This part carries a driven wheel of an outdoor inspection robot round its fixed knuckle; 800 are needed a year. Measured inward from the wheel's seating face: the wheel has a 30 mm centring bore, 5.5 mm deep, and six M5 screws on a 48 mm circle; a 6 × 18 × 22 splined gearbox shaft, which must carry torque only, reaches from 12 mm inside the face to 5 mm beyond it; a fixed 85 mm disc ends 9.5 mm inside; the outer rings of two 80 × 100 × 10 bearings lie at 14 to 24 and 32 to 42 mm, with a spacer between them; and a seal carrier closes the inner end at 43.5 mm, with four M4 screws on 109 mm and a spigot that enters the bore by 1.5 mm to clamp the rings. The hub sees 45 Nm both ways, 400 N of weight 33 mm inside the face, and 320 N sideways at the tyre's 135 mm radius, in rain and grit.

The side force sets the bearing load: 320 N × 135 mm over 18 mm between bearing centres is 2.4 kN on each. The hub is therefore a stiff cup, turned in 7075-T6, with both outer rings in one bore against a 94 mm shoulder.

The wall round the bearings is 10 mm thick. That leaves 2.5 mm between the bore and the M4 threads for the seal carrier. The cup's floor is 6.5 mm thick, and 8.5 mm under the raised wheel seat, where the six M5 threads pass through. It clears the fixed disc by 1 mm.

The splines go right through the centring spigot, so a broach can pass. They engage over about 13 mm. At 45 Nm their flanks see about 30 MPa, which this alloy takes without a steel insert.

CAD program (CadQuery, mm):

```python
"""Hub. Z runs outward along its axis, and the wheel's seating face is HUB_FACE, at Z = 68; the retainer is the seal carrier."""

import math
import cadquery as cq

PITCH = {4: 0.7}
LEAD_IN = 0.5
RUNNING = 0.03

SPLINES = 6
SPLINE_ROOT = 18
SPLINE_D = 22
SPLINE_W = 5
HUB_D = 120
BEARING_OUT = 54
CLAMP_T = 4.5
HUB_BEARING_D = 100
HUB_SEAT, HUB_SHOULDER = HUB_BEARING_D - 0.025, 94  # N7, for bearings of C3 clearance; the retainer clamps the outer rings as well, so they can't creep when the hub is warm
HUB_FACE, HUB_PILOT, WHEEL_FACE, RETAINER_FACE = 68, 30, 78, 24.5
HUB_FLOOR = BEARING_OUT + CLAMP_T + 1
PILOT_R = (HUB_PILOT - RUNNING) / 2

# Corners (radius, z) of the turned profile
HUB = [
    (HUB_SEAT / 2, RETAINER_FACE + LEAD_IN),
    (HUB_SEAT / 2 + LEAD_IN, RETAINER_FACE),
    (HUB_D / 2 - LEAD_IN, RETAINER_FACE),
    (HUB_D / 2, RETAINER_FACE + LEAD_IN),
    (HUB_D / 2, HUB_FACE - 14),
    (HUB_D / 2 - 10, HUB_FACE - 2),
    (32, HUB_FACE - 2),
    (32, HUB_FACE),
    (PILOT_R, HUB_FACE),
    (PILOT_R, HUB_FACE + 5 - LEAD_IN),
    (PILOT_R - LEAD_IN, HUB_FACE + 5),
    (SPLINE_ROOT / 2, HUB_FACE + 5),
    (SPLINE_ROOT / 2, HUB_FLOOR + LEAD_IN),
    (SPLINE_ROOT / 2 + LEAD_IN, HUB_FLOOR),
    (HUB_SHOULDER / 2, HUB_FLOOR),
    (HUB_SHOULDER / 2, BEARING_OUT),
    (HUB_SEAT / 2, BEARING_OUT),
]


def spline_outline(d=SPLINE_D, width=SPLINE_W):
    """The splines as a star, whose inner corners lie within the root circle."""
    half = math.pi / SPLINES
    flank = math.asin(width / d)
    tooth = [(width / 2 / math.sin(half), -half), (d / 2, -flank), (d / 2, flank)]
    return [
        (r * math.cos(a + 2 * half * k), r * math.sin(a + 2 * half * k))
        for k in range(SPLINES)
        for r, a in tooth
    ]


def tapped(m, depth):
    """A blind thread with its core drill's point, running up from the origin."""
    core, deep = (m - PITCH[m]) / 2, depth + 2 * PITCH[m]
    return (
        cq.Workplane("XZ")
        .polyline([(0, -0.5), (m / 2, -0.5), (m / 2, depth), (core, depth), (core, deep), (0, deep + 0.6 * core)])
        .close()
        .revolve(360, (0, 0), (0, 1))
        .val()
    )


hub = cq.Workplane("XZ").polyline(HUB).close().revolve(360, (0, 0), (0, 1))

splines = (
    cq.Workplane("XY", origin=(0, 0, HUB_FLOOR))
    .polyline(spline_outline())
    .close()
    .extrude(WHEEL_FACE - HUB_FLOOR)
)
hub = hub.cut(splines)

# M4 threads for the retainer's screws
thread = tapped(4, 11)
retainer_holes = (
    cq.Workplane("XY", origin=(0, 0, RETAINER_FACE))
    .polarArray(109 / 2, 0, 360, 4)
    .eachpoint(lambda loc: thread.moved(loc), True)
)
hub = hub.cut(retainer_holes)

# M5 threads for the wheel's screws, through to the floor
wheel_holes = (
    cq.Workplane("XY", origin=(0, 0, HUB_FLOOR - 0.5))
    .polarArray(48 / 2, 30, 360, 6)
    .circle(5 / 2)
    .extrude(HUB_FACE - HUB_FLOOR + 1)
)
hub = hub.cut(wheel_holes)

result = hub
```
